The bow is the moving half of a handcuff. It swings right through the lock case and is held there by a pawl. Datum: pivot axis, y toward the case.
- Pivot journal: 4.84 mm. Plates on both sides, 4.2 mm apart.
- Pawl: three teeth 2.2 degrees apart, tips at radius 65.5, outside the bow. The lock wall is at radius 67.3.
- Guide pegs on the plates: 2.4 mm across, 0.8 mm high, at radius 63.3.
- Fixed arm: inner radius 27, centred at (−7.8, 32.6). Inside perimeter with it: at least 200 mm on the first position, at most 165 mm on the last; 18 positions or more.
- Load: 2,200 N outward at y = 32, giving 1,125 N at the pivot and 1,075 N at the teeth; one tooth may hold alone.
- The front end must find the gap when 1.1 mm off centre.
- Sweat, rain, skin contact. 200,000 a year.

At its widest point the bow bends under 1,125 N × 32.3 mm = 36 N m. A section of 9.6 × 4 mm with 1 mm rounded edges then sees about 630 MPa, which suits 42CrMo4 at 44 HRC.

It is blanked, the grooves and nose are milled, and the teeth are broached in stacks. Grinding both faces after hardening holds 4 mm, so 0.2 mm of play remains between the plates. It is then nickel plated.

Twenty-two teeth at 2.2 degrees span 54 mm. Each steep flank leans about 7.6 degrees, so an opening pull draws the pawl in. The heel's tooth leans too, because it holds the last position alone.

Grooves 3 mm wide and 1 mm deep take the pegs, which keep the loaded bow from springing away from the pawl. The nose is a wedge of 18 degrees a face and enters from about 1.5 mm off centre.

CAD program (CadQuery, mm):

```python
"""Bow."""

from math import cos, radians, sin, tan
import cadquery as cq

BOW_T = 4
BLEND_R = 7
GUIDE_R = 63.3
PIVOT_BORE = 5
BOW_R, BOW_W, BOW_BOSS_R, BOW_EDGE_R, TAIL_R = 26, 9.6, 6.3, 1, 110
HEEL, HEEL_R, RELIEF, RELIEF_R = 24.2, 62.8, 53, 2.5  # the last tooth, in degrees from +y, and the hollow under it
TEETH, PITCH, UNDERCUT = 22, 2.2, 0.2  # degrees about the pivot
TIP_R, ROOT_R, TOOTH_R = 66.9, 65.2, 0.2
TAIL_ANGLE, NOSE_R = -14, 4.5
NOSE_ANGLE, NOSE_T, NOSE_SLOPE = -26, 0.6, 18  # the nose is a wedge that finds the gap between the plates
GROOVE_W, GROOVE_H = 3, 1


def polar(radius, angle):
    """A point at an angle from +y toward +x."""
    return cq.Vector(radius * sin(radians(angle)), radius * cos(radians(angle)), 0)


def ratchet(first, count):
    """Tip and root of each steep flank, from the angle first toward the heel."""
    return [point for k in range(count)
            for point in (polar(TIP_R, first + k * PITCH), polar(ROOT_R, first + k * PITCH - UNDERCUT))]


def bow_blank():
    """The bow's outline at full thickness, with its teeth and the boss's corner rounded."""
    centre = cq.Vector(0, BOW_BOSS_R + BOW_R, 0)
    crown = centre + cq.Vector(0, BOW_R, 0)
    tail = crown - cq.Vector(0, TAIL_R, 0) + polar(TAIL_R, TAIL_ANGLE)
    first = HEEL - (TEETH - 1) * PITCH
    teeth = [polar(ROOT_R, first - PITCH), *ratchet(first, TEETH)]  # the heel's tooth is undercut too: it alone holds the last notch
    heel, relief = polar(HEEL_R, HEEL), centre + polar(BOW_R + BOW_W, RELIEF)

    # where the bow's outer edge runs into the boss
    corner_y = (BOW_BOSS_R**2 + centre.y**2 - (BOW_R + BOW_W)**2) / (2 * centre.y)
    corner = cq.Vector((BOW_BOSS_R**2 - corner_y**2) ** 0.5, corner_y, 0)

    return (
        cq.Workplane("XY")
        .workplane(offset=-BOW_T / 2)
        .polyline([*teeth, heel])
        .radiusArc(relief, -RELIEF_R)
        .radiusArc(corner, BOW_R + BOW_W)
        .threePointArc((-BOW_BOSS_R, 0), (0, BOW_BOSS_R))
        .threePointArc((BOW_R, centre.y), crown)
        .radiusArc(tail, -TAIL_R)
        .radiusArc(teeth[0], NOSE_R)
        .close()
        .extrude(BOW_T)
        .edges("|Z")
        .filter(lambda e: e.Center().Length > ROOT_R - 0.1 and e.Center().x > teeth[0].x + 0.1)
        .fillet(TOOTH_R)
        .edges("|Z")
        .edges(cq.selectors.NearestToPointSelector(corner.toTuple()))
        .fillet(BLEND_R)
    )


def nose_plane():
    """At the bow's foremost point: x runs back along the bow, y across its thickness."""
    return cq.Plane(
        origin=polar(GUIDE_R, NOSE_ANGLE),
        xDir=polar(1, NOSE_ANGLE + 90),
        normal=polar(-1, NOSE_ANGLE),
    )


bow = (
    bow_blank()
    .edges()
    .filter(lambda e: e.geomType() == "CIRCLE" and e.radius() > NOSE_R + 1)
    .fillet(BOW_EDGE_R)
    .faces(">Z")
    .workplane(origin=(0, 0, 0))
    .hole(PIVOT_BORE)
)

# grooves for the guide pegs
groove = (
    cq.Workplane("XY")
    .workplane(offset=BOW_T / 2 - GROOVE_H)
    .circle(GUIDE_R + GROOVE_W / 2)
    .circle(GUIDE_R - GROOVE_W / 2)
    .extrude(2 * GROOVE_H)
)
bow = bow.cut(groove).cut(groove.mirror("XY"))

for side in (1, -1):
    wedge = (
        cq.Workplane(nose_plane())
        .polyline([
            (0, side * NOSE_T / 2),
            (BOW_T / 2 / tan(radians(NOSE_SLOPE)), side * (NOSE_T + BOW_T) / 2),
            (0, side * BOW_T),
        ])
        .close()
        .extrude(BOW_W, both=True)
    )
    bow = bow.cut(wedge)

result = bow
```
